- Sits inside the hull's front wall, a 2.28 mm sheet, and anchors one row of screws from a sensor mast outside.
- Datum: the hull's centre plane and the row's centre line. Two M4 screws at 16 mm to each side; they reach 5.7 mm past the sheet's inner face.
- The hull's side walls are 96.1 mm apart inside. The sheet is screwed to their edges.
- Above or below the row, a cable collar begins 6.5 mm from the centre line; on the other side 6.5 mm is free too. Within that width, a gear case behind the lower row leaves 7.5 mm of depth from the sheet's inner face.
- A 100 N knock on the mast pulls each screw with about 230 N.
- 4 needed per year.

Two loose nuts would pull on small spots of a thin sheet. One bar across the hull takes both screws and presses on the sheet almost as far out as the side walls, where it is held.

Flat 6061-T6 bar of 12.7 × 6.35 mm fits the 13 mm between the obstacles, and the 7.5 mm of depth, as bought. It is sawn to 94.1 mm, which leaves 1 mm at each wall, then drilled and tapped M4 right through. The screws engage 5.7 mm, about 1.4 diameters.

If the load is carried out to the bar's ends, each screw's 230 N acts 31 mm from an end: 7.1 N m. Across a tapped hole the section modulus is about 58 mm³, so the stress is near 122 MPa, under half of yield.

The model, in build123d:

```python
"""Nut bar. Behind the front wall: takes the pedestal's screws, and spreads a knock to the side walls.

z runs across the hull from its centre plane, and y forward from the middle of the bar's thickness; the +y face lies on the sheet.
"""

from collections import namedtuple
from build123d import *

BACK = (0, -1, 0)
BOTH = (1, -1)
PLATE = 6.35
WALL = 7.94
BLOCK = 12.7
THREAD_PITCH = {3: 0.5, 4: 0.7, 5: 0.8, 6: 1.0, 8: 1.25}
HULL_X = 56
WALL_X = HULL_X - WALL
PEDESTAL_SCREW_X = 16
Bore = namedtuple("Bore", "at along d depth tap ream lead_in", defaults=(0, False, 0))


def tapped(points, along, m, thread, spare=3):
    """Threaded so deep, and drilled `spare` pitches deeper."""
    return [Bore(tuple(p), tuple(along), m, thread + spare * THREAD_PITCH[m], thread) for p in points]


def core_drill(m):
    return round(m - THREAD_PITCH[m] + 0.01, 1)


def drill(holes):
    """Cuts the listed holes, with their drill points, from the part that is being built."""
    cutters = []
    for h in holes:
        r = (core_drill(h.d) if h.tap else h.d) / 2
        mouth = [(h.d / 2, 0), (h.d / 2, h.tap), (r, h.tap)] if h.tap else [(r + h.lead_in, 0), (r, h.lead_in)] if h.lead_in else [(r, 0)]
        half = Wire.make_polygon([(x, 0, z) for x, z in [(0, 0), *mouth, (r, h.depth), (0, h.depth + 0.6 * r)]])
        cutters.append(Solid.revolve(Face(half), 360, Axis.Z).moved(Plane(h.at, z_dir=h.along).location))
    add(cutters, mode=Mode.SUBTRACT)


NUT_BAR_HOLES = tapped([(0, PLATE / 2, s * PEDESTAL_SCREW_X) for s in BOTH], BACK, 4, PLATE + 1.5)

with BuildPart() as bar:
    Box(BLOCK, PLATE, 2 * WALL_X - 2)
    drill(NUT_BAR_HOLES)

result = bar.part
```
